Service staff must see fuses, contactors and capacitor tops at 400 V without taking off the steel guard in front of them. The guard has an opening 540 mm wide and 560 mm high with 15 mm corner radii, and this part closes it from behind. From the middle of the opening, posts leave 328 mm free to each side, and finger recesses in the guard start 340 mm up. The nearest device lies about 90 mm behind. It must insulate, must not feed a fire and must not splinter when knocked. The guard is lifted off by hand, so weight counts. 300 are needed a year.

Clear, tough, insulating and slow to burn: that is polycarbonate in a flame-retardant grade. Acrylic is as clear but splinters and burns.

The pane is a flat rectangle, 580 × 600 mm, routed from 2 mm sheet. That is 20 mm more than the opening on every side, a band wide enough for structural adhesive tape. Tape needs no holes, and holes are where a knocked pane starts to crack. The top edge ends 300 mm above the middle, 40 mm short of the finger recesses, and the sides stay 38 mm inside the posts.

At 2 mm the pane weighs about 0.8 kg. The price is that it bows when someone leans on it. There are 90 mm behind it before the first device, and how far it gives under a hand is still to be tested. The corners have a 15 mm radius, like the opening's.

The model, in build123d:

```python
"""Guard pane."""

from build123d import *

RIGHT = (1, 0, 0)
BACK = (0, 1, 0)
UP = (0, 0, 1)


def about(size, middle=0):
    return middle - size / 2, middle + size / 2


PANE_W = 540
PANE_H = 560
PANE_T = 2
PANE_LAP = 20


def outline(points):
    """A sketch through corners (u, v) or (u, v, radius)."""
    with BuildSketch() as sketch:
        Polygon(*[p[:2] for p in points], align=None)
        for u, v, radius in (p for p in points if len(p) == 3):
            fillet(sketch.vertices().sort_by_distance((u, v, 0))[0], radius)
    return sketch.sketch


def oblong(us, vs, radius=0):
    corners = [(us[0], vs[0]), (us[1], vs[0]), (us[1], vs[1]), (us[0], vs[1])]
    return outline([(*c, radius) if radius else c for c in corners])


def prism(sketch, axis, ends, mode=Mode.ADD):
    """Extrudes a sketch between two coordinates of an axis. Its u and v are y, z (X), x, z (Y) or x, y (Z)."""
    plane, way = {"X": (Plane.YZ, RIGHT), "Y": (Plane.XZ, BACK), "Z": (Plane.XY, UP)}[axis]
    extrude(Pos(Vector(way) * min(ends)) * (plane * sketch), amount=max(ends) - min(ends), dir=way, mode=mode)


with BuildPart() as part:
    prism(oblong(about(PANE_W + 2 * PANE_LAP), about(PANE_H + 2 * PANE_LAP), 15), "Y", (0, PANE_T))

result = part.part
```
